- Supports a sprocket's shaft in the hull wall of a tracked robot, and carries the reducer behind it.
- Datum: the track's middle plane on the shaft axis, z outboard.
- Wall: z -59 to -54, hole 62.3 mm, four 9 mm holes on a circle of 80. Screws are turned from outside.
- Two 6205 bearings, 52 mm outside, between z -86 and -41.
- Shaft seal 40 × 52 × 7, outboard of the bearings.
- Reducer face at z -94: spigot 60 × 2.5, four M6 threads 12 deep on a circle of 75, at 45 degrees to the wall's holes.
- Turning screw heads on the sprocket reach in to z -25.8.
- The hull's end wall is 52 mm from the axis.
- Load: 1,600 N radial at z 0; 85 N m torque reaction. Mud outside.
- 100 a year.

Both bearings and the seal share a 52 mm bore, and the nose has to run true to it. So the bearing seats and nose are turned in one chucking, from C45 bar, then blackened.

A 96 mm flange, 35 long, seats on the wall's inner face and clears the end wall by 4 mm. The 61.92 mm nose goes through the wall and ends at z -28, 2.2 mm short of the sprocket's screw heads. Its wall is 5 mm thick, or 3.5 at the circlip groove.

The bearings stand between a 46 mm shoulder and that circlip, with the seal outside them. A 60 mm recess, 3 deep, centres the reducer.

Four M8 threads face the wall. The reducer's screws go in from the same face, between them, in counterbores 9 deep, so their heads lie below the seat. At 1,600 N × 59 mm the most loaded M8 gains only about 700 N.

CAD program (OpenSCAD, mm):

```openscad
// Bearing housing. Its nose passes through the wall; the reducer bolts to its back

$fn = 192;

HULL_W = 392;
WALL = 5;
INNER_Y = HULL_W / 2 - WALL;
CLEAR_6 = 6.6;  // ISO 273 clearance hole, medium
TRACK_Y = 250;
WALL_IN = INNER_Y - TRACK_Y;
LEAD_IN = 0.5;
END_FLOAT = 0.5;
B6205_D = 52;
PILOT_PLAY = 0.08;
HOUSING_D = 96;
HOUSING_L = 35;
NOSE_D = 62;
NOSE_END = -28;
HOUSING_SHOULDER_D = 46;
HOUSING_CIRCLE = 80;
HOUSING_BACK = WALL_IN - HOUSING_L;
DRIVE_OUTER = -41;  // bearing faces
DRIVE_INNER = -86;
HOUSING_CLIP_D = 55;
HOUSING_CLIP_W = 2.15;
HOUSING_THREAD = 18;
COUNTERBORE_D = 11;
COUNTERBORE_DEPTH = 9;
GEAR_SPIGOT_D = 60;
GEAR_SPIGOT_L = 2.5;
GEAR_CIRCLE = 75;

CHAMFER = 1;
eps = 0.01;

nose_d = NOSE_D - PILOT_PLAY;
recess = HOUSING_BACK + GEAR_SPIGOT_L + END_FLOAT;


// Children evenly spaced on a circle.
module ring_of(circle_d, count, start = 0) {
    for (k = [0 : count - 1])
        rotate([0, 0, start + 360 * k / count])
            translate([circle_d / 2, 0, 0])
                children();
}

// A hole down from the flange's front face.
module hole(d, depth) {
    translate([0, 0, WALL_IN - depth])
        cylinder(d = d, h = depth + eps);
}

// Half the section of the round body about Z.
module section() {
    polygon([
        // flange
        [GEAR_SPIGOT_D / 2 + LEAD_IN, HOUSING_BACK],
        [HOUSING_D / 2 - CHAMFER, HOUSING_BACK],
        [HOUSING_D / 2, HOUSING_BACK + CHAMFER],
        [HOUSING_D / 2, WALL_IN - CHAMFER],
        [HOUSING_D / 2 - CHAMFER, WALL_IN],
        // nose
        [nose_d / 2, WALL_IN],
        [nose_d / 2, NOSE_END - CHAMFER],
        [nose_d / 2 - CHAMFER, NOSE_END],
        // bearing bore and clip groove
        [B6205_D / 2 + CHAMFER, NOSE_END],
        [B6205_D / 2, NOSE_END - CHAMFER],
        [B6205_D / 2, DRIVE_OUTER + HOUSING_CLIP_W],
        [HOUSING_CLIP_D / 2, DRIVE_OUTER + HOUSING_CLIP_W],
        [HOUSING_CLIP_D / 2, DRIVE_OUTER],
        [B6205_D / 2, DRIVE_OUTER],
        [B6205_D / 2, DRIVE_INNER],
        // shoulder and gear spigot recess
        [HOUSING_SHOULDER_D / 2, DRIVE_INNER],
        [HOUSING_SHOULDER_D / 2, recess],
        [GEAR_SPIGOT_D / 2, recess],
        [GEAR_SPIGOT_D / 2, HOUSING_BACK + LEAD_IN]
    ]);
}

difference() {
    rotate_extrude() section();

    ring_of(HOUSING_CIRCLE, 4) {
        hole(8, HOUSING_THREAD);
        hole(6.8, HOUSING_THREAD + 4);
    }
    ring_of(GEAR_CIRCLE, 4, 45) {
        hole(COUNTERBORE_D, COUNTERBORE_DEPTH);
        hole(CLEAR_6, HOUSING_L + eps);
    }
}
```
